- Short length of vacuum tunnel through which wafers travel. One design should serve two places; distances run from the face of the flange at its outer end.
- Both places: the flange has a 203.2 mm socket, open at the back, whose floor lies 6 mm behind the face.
- Place 1: the other end enters a 203.2 mm opening in a hollow sphere, 149.4 mm inside radius, centred at 240 mm. The tube's outer edge should end on the sphere's inside surface, for welding from within.
- Place 2: the other end passes through a 203.2 mm opening in a chamber end, whose metal lies between 115 and 120 mm. It may stand up to 20 mm inside. A saddle 38 mm long, centred at 50 mm, is welded underneath and carries 2.3 kN.
- Track and trolley need a 197 mm bore.
- 1e-10 mbar inside, air outside, 150 °C bake.
- Eight a year.

The sphere sets the length. A 203.2 mm tube meets its inside surface √(149.4² - 101.6²) = 109.5 mm from the centre, so the tube is 240 - 6 - 109.5 = 124.5 mm long. In the other place the same piece stands about 10 mm inside the chamber, which is allowed, so one sawn length does for both.

It is stock 304L tube, cut square. The low-carbon grade keeps its corrosion resistance beside the welds, and the tube is electropolished with its vessel.

Socket and bore leave at most 3.1 mm for the wall; it is 3 mm. An endless tube like this would buckle at 193,000 / 3.64 × (3 / 100)³ = 1.4 MPa, 14 times the air's pressure. The saddle starts 31 mm from the flange's face, close to the thick ring that helps to keep the tube round.

The part in CadQuery (millimetres):

```python
"""Far entry tube."""

from math import sqrt
import cadquery as cq

JUNCTION_Y = {"B": 3750}
SOCKET = 6
TUNNEL_R = 203.2 / 2
TUNNEL_RI = TUNNEL_R - 3
PREP_JOINT_Y = 3510
SPHERE_R, SPHERE_WALL = 152.4, 3.04
SPHERE_HALF = sqrt((SPHERE_R - SPHERE_WALL) ** 2 - TUNNEL_R ** 2)                 # where the tunnel's tubes end in a junction


def tunnel_tube(y0, y1):
    return cq.Workplane("XZ").circle(TUNNEL_R).circle(TUNNEL_RI).extrude(-(y1 - y0))


TUBE_Y = {"far entry": (PREP_JOINT_Y + SOCKET, JUNCTION_Y["B"] - SPHERE_HALF)}


def make_far_entry_tube():
    """Runs along +y from the socket's floor at y = 0, 6 mm behind the flange's face. Leads into the sphere; a second is set through the chamber end."""
    return tunnel_tube(*TUBE_Y["far entry"])


result = make_far_entry_tube()
```
